- Pulls a bevel gear onto its shaft from the front, where there is no room for a screw's head and washer. Datum: the gear's front face.
- The gear's bore is 10 H7, with a 0.3 mm chamfer and a 3 mm keyway that reaches 6.4 mm from the axis.
- Inside the bore the shaft's end begins 2.2 mm behind the face and must not be touched.
- An M4 screw comes through the hollow shaft and is tightened to 3.5 N m from its far end. Nobody can hold the nut then.
- In front, another shaft turns 4.7 mm from the face.
- Runs in oil; must come undone for service.
- 400 needed yearly.

At 3.5 N m the screw pulls with 3.5 / (0.2 × 0.004) ≈ 4.4 kN. A standard M4 nut is 7 mm across flats and would drop into the 10 mm bore. There are 2.2 mm behind the face and 4.7 in front; this nut uses both sides.

A 13 mm flange, 1.3 thick, bears on the gear's face, beside the keyway, with about 41 mm², or 107 MPa. It keeps 3.4 mm from the shaft in front. Behind it a spigot of 10.03 mm enters the bore by 2 mm and stops 0.2 mm before the shaft. Its 0.03 mm press fit stops the nut turning while the screw is driven.

Flange and spigot together give 3.3 mm of M4 thread, as much as a standard nut, which is 3.2 mm high. The threads see about 130 MPa in shear, so the nut is heat-treated 42CrMo4. It is turned, tapped and parted in one chucking, which keeps thread and flange square.

CAD program (CadQuery, mm):

```python
"""Draw nut. z = 0 is the flange's free face; the gear's front face lies at z = 1.3, and the spigot points to +z, into the bore."""

import cadquery as cq

TIGHT = 0.03
LEAD = 0.3  # lead-in chamfer
DRIVING_BORE = 10
DRAW_NUT_D = 13
DRAW_NUT_T = 1.3
DRAW_NUT_IN = 2

result = (
    cq.Workplane("XY")
    .circle(DRAW_NUT_D / 2)
    .extrude(DRAW_NUT_T)
    .faces(">Z")
    .workplane()
    .circle((DRIVING_BORE + TIGHT) / 2)
    .extrude(DRAW_NUT_IN)
    .faces(">Z")
    .edges()
    .chamfer(LEAD)
    .faces(">Z")
    .workplane()
    .hole(4)
)
```
